A drone's battery pack holds six 21700 cells as three columns of two. Something has to keep the steel cans apart and steady the bundle in its case, at four places along each pack. 800 a year.

Seen along the cells, with the datum midway between the two lower columns:

- Column axes at (-11.05, 0), (11.05, 0) and (0, 20). Cans are nominally 21.5 mm across, 21.7 at most. The spacer is bonded to them.
- The case's side wall has its inner face at x = -21.95, its roof at z = 31.
- The finished bundle slides in lengthwise past a screw boss, 4.6 mm across, at (-18.95, 28). A web of the same width joins the boss to the roof.
- At each place 20 mm of can length is free.

Six cells weigh 0.41 kg. Allow 10 g in a drop, so 10 N a spacer. The cells get warm, to about 60 °C, and the part must insulate.

The gap between three cans is a three-pointed shape with thin necks, and it has to insulate. PA12 from the powder printer makes it directly and stands the warmth.

I draw a 12 mm radius disc about the point equally far from all three columns and cut three 21.8 mm bays into it, which take the thickest can with room for glue. The necks between upper and lower bays are 1.05 mm. Between the lower two columns only 0.3 mm would remain, too thin to print, so that wedge ends blunt at z = 2.5, where it is still 0.9 mm thick.

One arm reaches out to the side wall and the roof with 0.25 mm of play, so the bundle slides in but can't rattle far. Toward the side wall the lower can is nearer still, 0.15 mm off it and 0.05 mm with the thickest can, so a straight sideways knock lands on the can; the arm keeps the bundle from rolling. Its corner is notched by 6 x 6 mm and passes the screw boss with about 1 mm to spare. A window of 11 x 7 mm goes through the arm.

At 16 mm long, each spacer has ample glue area for 10 N.

The part in FreeCAD (millimetres):

```python
"""Cell spacer. Bonded between the three columns, it keeps their cans apart; its arm bears on the case's wall and roof.
The point midway between the two lower columns lies at (47.45, -10) here; the brief's z runs along Y, and the cells along Z."""

import FreeCAD as App
import Part
from FreeCAD import Vector

PACK_IN = 24
PACK_H = 45
PACK_WALL = 1.5
CELL_PITCH = 22.1
CELL_BAY = 21.8  # takes the thickest 21700 cell, 21.7
CELL_X = 47.45
CELL_Z = -10
SPACER_R = 12
SPACER_T = 16


def outline(points):
    """A face through points (x, y)."""
    return Part.Face(Part.makePolygon([Vector(x, y, 0) for x, y in [*points, points[0]]]))


def slot(x, y, length, width):
    """A face of a slot along Y, centred on (x, y), with its overall length."""
    r = width / 2
    h = length / 2 - r
    return Part.Face(Part.Wire([
        Part.LineSegment(Vector(x + r, y - h, 0), Vector(x + r, y + h, 0)).toShape(),
        Part.Arc(Vector(x + r, y + h, 0), Vector(x, y + h + r, 0), Vector(x - r, y + h, 0)).toShape(),
        Part.LineSegment(Vector(x - r, y + h, 0), Vector(x - r, y - h, 0)).toShape(),
        Part.Arc(Vector(x - r, y - h, 0), Vector(x, y - h - r, 0), Vector(x + r, y - h, 0)).toShape(),
    ]))


CELLS = [(CELL_X - CELL_PITCH / 2, CELL_Z), (CELL_X + CELL_PITCH / 2, CELL_Z), (CELL_X, -CELL_Z)]
CELL_MIDDLE = (CELL_X, CELL_PITCH ** 2 / 16 / CELL_Z)

wall, roof = PACK_IN + PACK_WALL + 0.25, PACK_H / 2 - PACK_WALL - 0.25
up = Vector(0, 0, SPACER_T)

part = Part.makeCylinder(SPACER_R, SPACER_T, Vector(*CELL_MIDDLE, 0))
arm = outline([CELL_MIDDLE, (wall, CELL_MIDDLE[1]), (wall, roof - 6), (wall + 6, roof - 6), (wall + 6, roof), (wall + 14, roof)])
part = part.fuse(arm.extrude(up)).removeSplitter()
for x, y in CELLS:
    part = part.cut(Part.makeCylinder(CELL_BAY / 2, SPACER_T, Vector(x, y, 0)))
# its wedge between the lower columns ends blunt
part = part.cut(Part.makeBox(CELL_PITCH, SPACER_R, SPACER_T, Vector(CELL_X - CELL_PITCH / 2, CELL_Z + 2.5 - SPACER_R, 0)))
part = part.cut(slot(wall + 5.3, 7, 11, 7).extrude(up))

result = part.removeSplitter()
Part.show(result)
```
